- Closes most of one side of a robot's gabled turret and protects a circuit board behind it. Two per robot, 120 a year; the same piece must fit both sides.
- Datum: middle of the side's lower edge, x forward, z up.
- Side face: 163 wide, 111 high at the eaves, 155 at the ridge.
- A round boss, 95 across, stands 2 proud at x = -6, z = 70. The shoulder joint continues from it, so nothing passes over it.
- The arm's side plate hangs 7 from the side face. The cover must come off with the arm in place.
- The turret stands on a plinth. Its flat top is level with the side's lower edge, and reaches 19 out from the side face.
- M3 threads at (72.5, 103), (0, 145.5) and (-72.5, 9).
- A separate piece, on threads at (-72.5, 103) and (-72.5, 46), closes whatever stays open behind the boss.
- No load but handling; visible, bronze.

A closed ring round the boss could never be removed, and the arm's plate stops the cover from lifting off. So it has to slide, and forward is the free way.

I cut the sheet open behind the boss with a slot 95.6 high, which clears it by 0.3 above and below. What remains is a C: the whole front, a lower arm 22 high that runs to the rear edge, and an upper arm that ends at x = -45. Each of these has one of the three screws, in a 3.4 mm hole.

The lower edge ends 0.3 above the plinth, at z = 0.3. With no gap, a cut 0.1 too long and 0.06 of paint would use up most of the 0.2 that the holes give, and the sheet would scrape along the plinth as it slides. With the gap, 0.14 stays free after both.

The sheet is 2 mm 5052, flush with the boss. It is laser-cut, tumbled to break its edges, and painted. It has no bend and no countersink, so either face can look outward and one piece serves both sides.

The model, in build123d:

```python
"""Turret cover, drawn lying flat: x is forward, y is the brief's z, and the sheet's thickness runs along z."""

from functools import cache
from build123d import *

YAW_X = 60
SHOULDER_X, SHOULDER_Z = 54, 244
PLINTH_TOP = 174
TURRET_L = 163
TURRET_EAVES = 111
TURRET_RIDGE = 155
TURRET_EDGE = 1.5
TURRET_BOSS_D = 96
COVER_T = 2
COVER_GAP = 0.3  # over the plinth, for cutting error, paint and sliding
COVER_SCREWS, TONGUE_SCREWS = [(72.5, 103), (0, 145.5), (-72.5, 9)], [(-72.5, 103), (-72.5, 46)]
TONGUE_STEP = -45
CLEAR = {2: 2.4, 2.5: 2.9, 3: 3.4, 4: 4.5, 5: 5.5, 6: 6.6, 8: 9}
TURRET_AXIS = (SHOULDER_X - YAW_X, SHOULDER_Z - PLINTH_TOP)


@cache
def turret_outline():
    with BuildSketch() as outline:
        Polygon((-TURRET_L / 2, 0), (TURRET_L / 2, 0), (TURRET_L / 2, TURRET_EAVES), (0, TURRET_RIDGE), (-TURRET_L / 2, TURRET_EAVES), align=None)
        fillet(outline.vertices().filter_by(lambda v: v.Y > 0), TURRET_EDGE)
    return outline.sketch


def tongue_room(front, inset):
    """The part of the turret's side that lies behind the shoulder's boss."""
    half, z = TURRET_BOSS_D / 2 - 0.2 - inset, TURRET_AXIS[1]
    return [(front, z - half), (front, z + half), (TONGUE_STEP - inset, z + half), (TONGUE_STEP - inset, TURRET_RIDGE), (-TURRET_L, TURRET_RIDGE), (-TURRET_L, z - half)]


@cache
def turret_side():
    with BuildSketch() as side:
        add(turret_outline())
        with Locations(TURRET_AXIS):
            Circle(TURRET_BOSS_D / 2 - 0.2, mode=Mode.SUBTRACT)
        with Locations(COVER_SCREWS + TONGUE_SCREWS):
            Circle(CLEAR[3] / 2, mode=Mode.SUBTRACT)
    return side.sketch


@cache
def turret_cover_outline():
    with BuildSketch() as outline:
        add(turret_side())
        Polygon(*tongue_room(TURRET_AXIS[0], 0), align=None, mode=Mode.SUBTRACT)
        Rectangle(2 * TURRET_L, 2 * COVER_GAP, mode=Mode.SUBTRACT)  # raises the lower edge off the plinth
    return outline.sketch


@cache
def make_turret_cover():
    """With its screws out it slides forward, and bares the shoulder's board."""
    with BuildPart() as cover:
        extrude(turret_cover_outline(), COVER_T, dir=(0, 0, 1))
    return cover.part


result = make_turret_cover()
```
